A switch's contacts are thrown by a spring through this part, which turns 45° to each side of dead centre, plus 6° of overrun, on a bronze bush whose neck is 12.05 mm across and must sit tight in it. One pin, 40 mm from the axis and facing the box's middle, takes the spring's 220 N and pushes the contacts' crossbar; the other, 20 mm from the axis, 172.6° anticlockwise from the first as seen from the side wall and facing that wall, is pushed by the handle's fork, and both have 6 mm tails. The worst case is a hand pulling against welded contacts, with 670 N at the fork's pin (44 N m / 66 mm) and about 330 N at the crossbar's; it works indoors, greased, and 2,000 are made a year.

Both pins and the bush can stand in one flat lever, so this is drawn as a laser-cut piece of 3 mm S700MC, with the pins upset into 6.1 mm holes from opposite faces.

The arms are 16 mm wide with round ends, which leaves 5 mm of steel round each pin's hole. Round the bush the lever widens to 22 mm, again 5 mm of ring, since the 12 mm seat would leave only 2 mm to each side in a 16 mm strip.

The long arm is weakest where it leaves that ring, 32.5 mm from its pin: 330 x 32.5 / 128 mm³ = 84 MPa in the lever's plane. The pins stand out sideways and twist the arms as well, the short one most. The fork pushes its pin 15 mm from the lever's middle plane: 670 x 15 / (0.29 x 16 x 3²) mm³ = 240 MPa of shear. S355 yields at about 205 MPa in shear, so in that steel the short arm would take a lasting twist when a hand pulls against welded contacts. The lever is therefore of S700MC, which yields at about 400 MPa in shear.

The bush needs 0.05 mm of press. A laser's edge is too rough and tapered for that, so the seat is drilled and reamed to 12 mm after cutting.

The part in build123d (millimetres):

```python
"""Crank."""

from contextlib import contextmanager
from math import atan2, cos, degrees, radians, sin
from build123d import *

def polar(r, angle, centre=(0, 0)):
    return centre[0] + r * cos(radians(angle)), centre[1] + r * sin(radians(angle))


LEVER_T = 3
AXIS_Y = 120
HUB_X = -50
CRANK = (-96, 126)
CRANK_R = 40
DRIVEN_R = 20
PIN_TAIL = 6
BUSH_SEAT = 12
DRIVEN_ANGLE = degrees(atan2(CRANK[1] - AXIS_Y, CRANK[0] - HUB_X))
X, Y, Z = Vector(1, 0, 0), Vector(0, 1, 0), Vector(0, 0, 1)
CUT = Mode.SUBTRACT


@contextmanager
def layer(axis, start=-300, end=300, mode=Mode.ADD, draft=0):
    """A sketch square to the axis, in (y, z), (x, z) or (x, y), extruded from start to end."""
    with BuildSketch() as sketch:
        yield
    plane = Plane.YZ if axis == X else Plane.XZ if axis == Y else Plane.XY
    extrude(Pos(axis * start) * (plane * sketch.sketch), abs(end - start), axis * (1 if end > start else -1), taper=draft, mode=mode)


def discs(d, *centres, mode=Mode.ADD):
    with Locations(*centres):
        Circle(d / 2, mode=mode)


def slot(w, a, b, mode=Mode.ADD):
    SlotCenterPoint((Vector(a) + Vector(b)) / 2, b, w, mode=mode)


pins = polar(DRIVEN_R, DRIVEN_ANGLE), (CRANK_R, 0)
with BuildPart() as crank:  # S700MC, since the fork's push twists the short arm
    with layer(Z, 0, LEVER_T):
        Circle(11)
        for pin in pins:
            slot(16, (0, 0), pin)
        Circle(BUSH_SEAT / 2, mode=CUT)
        discs(PIN_TAIL + 0.1, *pins, mode=CUT)

result = crank.part
```
